A small DC motor slides into the neck of a gear housing from behind. This part keeps it there and must go on without tools. Take x along the motor's axis, with the housing's output axis at x = 0.

- Motor: rear face at x = 51.5, with a round tail boss 10 mm across and 2 mm long. Flats 15 mm apart. The edges of the rear face are rounded to 2.5 mm, which leaves room for a bend round them.
- Neck: flat sides 17.2 mm apart, ending at x = 39.
- Each flat side has a hook 4.6 mm wide and 1.4 mm high. Its catching face is at x = 31 and its ramp runs back to x = 35.
- Two solder tags lie on one motor flat at x = 48.5, their eyes 7.4 mm either side of the middle. They must stay reachable.
- Mounting tabs fill the space forward of x = 26.5.
- The motor must not rattle.
- Need: 100,000 a year.

One U-shaped piece can reach round the motor's back and catch both hooks. It has to spring over them and then stay in tension. Polypropylene suits the first: it bends far without cracking. It also creeps, so more than half of the pull fades in time, but what is left need only hold a motor of 16 g. It is moulded and drawn off along its legs, which lean by 1°; two slides form the windows.

The legs are 0.9 mm thick and 10 mm wide. Their edges lie 5 mm from the middle, so the tag eyes at 7.4 mm stay open to the iron. Each window is 5 mm wide for the 4.6 mm hook.

The windows' front edges are moulded at x = 31.3, 0.3 mm behind the catching faces. The strap must stretch by that much to latch, and so pulls the motor forward against its seat. At the back, a ring with a 10.2 mm hole fits round the tail boss and keeps the strap central. The legs start at x = 28, 1.5 mm behind the tabs.

The model, in CadQuery:

```python
"""Motor strap."""

from math import radians, tan
import cadquery as cq

DRAFT = 1
FINE_DRAFT = 0.6
CASE_END = 26.5
NECK_END = 39
NECK_W = 17.2
HOOK_X = 31
HOOK_W = 4.6
RUN = 0.2
CAN_L = 20
CAP_L = 5
TAIL_D = 10
STRAP_W, STRAP_T, STRAP_START, STRAP_RING_D, STRAP_BEND_R, STRAP_WINDOW_L = 10, 0.9, 28, 14.5, 2.5, 5.5
STRAP_STRETCH = 0.3  # it is moulded this much short of its hooks, and pulls the motor home


def slope(angle):
    return tan(radians(angle))


STRAP_BACK = CASE_END + CAN_L + CAP_L
STRAP_WINDOW_X = HOOK_X + STRAP_STRETCH + STRAP_WINDOW_L / 2


def strap_section(out):
    """The room between the strap's legs, or out from it the strap's outside."""
    back = STRAP_BACK + out
    mouth, bend = (NECK_W / 2 + out + (NECK_END - x) * slope(DRAFT) for x in (STRAP_START, back))
    return (
        cq.Workplane("XZ")
        .polyline([(STRAP_START, -mouth), (back, -bend), (back, bend), (STRAP_START, mouth)])
        .close()
        .extrude(STRAP_RING_D, both=True)
        .faces(">X")
        .edges("|Y")
        .fillet(STRAP_BEND_R + out)
    )


strap_plane = cq.Plane(origin=(STRAP_START, 0, 0), xDir=(0, 0, 1), normal=(1, 0, 0))
strap_l = STRAP_BACK + 2 * STRAP_T - STRAP_START
ring = cq.Workplane(strap_plane).circle(STRAP_RING_D / 2).extrude(strap_l, taper=FINE_DRAFT)
strap = (
    cq.Workplane(strap_plane)
    .rect(2 * NECK_W, STRAP_W)
    .extrude(strap_l, taper=FINE_DRAFT)
    .union(ring)
    .intersect(strap_section(STRAP_T))
    .cut(strap_section(0))
)
# A ring round the motor's tail, and a window on each hook
strap = strap.cut(
    cq.Workplane("YZ", origin=(STRAP_BACK, 0, 0))
    .circle((TAIL_D + RUN) / 2)
    .extrude(2 * STRAP_T, both=True)
)
strap = strap.cut(
    cq.Workplane("XY", origin=(STRAP_WINDOW_X, 0, 0))
    .box(STRAP_WINDOW_L, HOOK_W + 2 * RUN, 2 * NECK_W)
)

result = strap
```
